This piece carries one side of a drone's tilting camera, and the servo that turns it through a pair of gears. Origin on the lower frame plate under the tilt axis; x forward, y left, z up.

- The plates lie at z = 0 and 32 and end at x = 10.5. M3 screws enter 6 mm deep, from both plates at (6.5, -15) and from below at (-37, -15).
- Tilt axis: along y at z = 15. The cradle's trunnion is 7 mm across and runs from y = -11.7 to -16.7, with an O-ring of 6.5 x 1.5 mm. The cradle sweeps a radius of 12.5 mm inside y = -11.7.
- Servo axis: parallel, at x = -24, z = 15; the gears need this distance. They lie at y = 9.7 to 11.7, beside the left cheek, which holds the other pivot. The servo's body is 22.5 x 12 mm, centred at x = -29.4. Its tabs seat at y = -5.8, with screws 28 mm apart.
- A post begins at y = -21.7.
- The servo goes in with its lead attached. Gear force: 15 N.
- 100 a year.

The gears run well only if their centres stay 24 mm apart, so one piece holds the servo and one of the two pivots. It is printed in PA12, which suits a hundred a year and makes a fair dry bearing for a slow trunnion.

This piece alone doesn't secure the 24 mm, though. Its pivot is the one far from the gears, and the left cheek's pivot sets about nine tenths of the cradle gear's place. Each cheek can shift 0.2 mm in the frame plates' 3.4 mm screw holes, so the centres can close by 0.9 x 0.4 = 0.36 mm. That takes 2 x 0.36 x tan 20° = 0.26 mm of backlash, and the teeth have 0.2 mm, so they can bind. Leave the left cheek's screws loose until the camera tilts freely from end to end, then tighten them.

The cheek is a plate 6 mm thick, from y = -12 to -18, and fills the height between the frame plates. Its pivot bore is 7.3 mm. A groove on the inner side, 9.5 mm across and 1.9 mm deep, holds the O-ring that centres the trunnion.

The servo sits in a slot 22.9 mm wide that is open at the top, so it drops in with its lead already outside. The slot stops at z = 8.8 and leaves 1.3 mm above the rear screw's hole. Pads beside the slot come in to y = -5.8 for the tabs, with 1.7 mm holes for tapping screws. The pads end at x = -13.1, just clear of the cradle. Frame screws form their threads in 2.5 mm holes.

The part in CadQuery (millimetres):

```python
"""Right cheek. Carries the servo as well as the camera's right pivot."""

import cadquery as cq

PLATE_T, BODY_GAP, BELLY_Z = 2, 32, 6
FLOOR_Z = BELLY_Z + PLATE_T
POST_X = 133.5
POST_INNER_Y = 15
TILT_X = 127
TILT_Z = 23
CHEEK_Y, CHEEK_T, CHEEK_BACK, CHEEK_FRONT, CHEEK_SCREW_X, CHEEK_PILOT = 12, 6, 80, 137, 90, (2.5, 7.5)
TRUNNION_D = 7
PIVOT_PLAY = 0.3
PIVOT_RECESS = (9.5, 1)
PIVOT_GROOVE = (9.5, 1.9)
MODULE = 1
TEETH = 24
SERVO_X = TILT_X - MODULE * TEETH
SERVO_BODY, SERVO_OFFSET, SERVO_HOLES, SERVO_TABS = (22.5, 12, 22.7), -5.4, 28, (32, 2.5)  # 9 g servo
SERVO_TAB_Y = -5.8
SERVO_PLAY = 0.4


def across(y):
    """The plane at y on which a side view is sketched; it looks toward -y."""
    return cq.Workplane("XZ", origin=(0, y, 0))


def cheek():
    """The camera's right cheek. The origin is under the tilt axis, on the bottom plate."""
    pivot = (0, TILT_Z - FLOOR_Z)
    plate = (
        cq.Workplane("XY")
        .center((CHEEK_BACK + CHEEK_FRONT) / 2 - TILT_X, -CHEEK_Y - CHEEK_T / 2)
        .rect(CHEEK_FRONT - CHEEK_BACK, CHEEK_T)
        .extrude(BODY_GAP)
        .edges("|Z")
        .fillet(1)
    )
    bore = across(-CHEEK_Y).center(*pivot).circle((TRUNNION_D + PIVOT_PLAY) / 2).extrude(CHEEK_T)
    groove = across(-CHEEK_Y).center(*pivot).circle(PIVOT_GROOVE[0] / 2).extrude(PIVOT_GROOVE[1])
    recess = across(-CHEEK_Y - CHEEK_T).center(*pivot).circle(PIVOT_RECESS[0] / 2).extrude(-PIVOT_RECESS[1])
    plate = plate.cut(bore).cut(groove).cut(recess)
    for x, z, way in ((POST_X, 0, 1), (POST_X, BODY_GAP, -1), (CHEEK_SCREW_X, 0, 1)):
        pilot = (
            cq.Workplane("XY", origin=(x - TILT_X, -POST_INNER_Y, z))
            .circle(CHEEK_PILOT[0] / 2)
            .extrude(way * CHEEK_PILOT[1])
        )
        plate = plate.cut(pilot)
    return plate


middle = (SERVO_X + SERVO_OFFSET - TILT_X, TILT_Z - FLOOR_Z)
servo_mount = (
    across(SERVO_TAB_Y)
    .center(*middle)
    .rect(SERVO_TABS[0] + 0.6, SERVO_BODY[1] - 2)
    .extrude(CHEEK_Y + SERVO_TAB_Y)
    .edges("|Y")
    .fillet(1)
)
servo_slot = (  # open above: the servo drops in, with its lead outside the cheek
    across(SERVO_TAB_Y)
    .center(middle[0], middle[1] - (SERVO_BODY[1] + SERVO_PLAY) / 2 + BODY_GAP / 2)
    .rect(SERVO_BODY[0] + SERVO_PLAY, BODY_GAP)
    .extrude(CHEEK_Y + CHEEK_T)
)
servo_screws = (
    across(SERVO_TAB_Y)
    .center(*middle)
    .pushPoints([(-SERVO_HOLES / 2, 0), (SERVO_HOLES / 2, 0)])
    .circle(0.85)
    .extrude(8)
)

result = cheek().union(servo_mount).cut(servo_slot).cut(servo_screws)
```
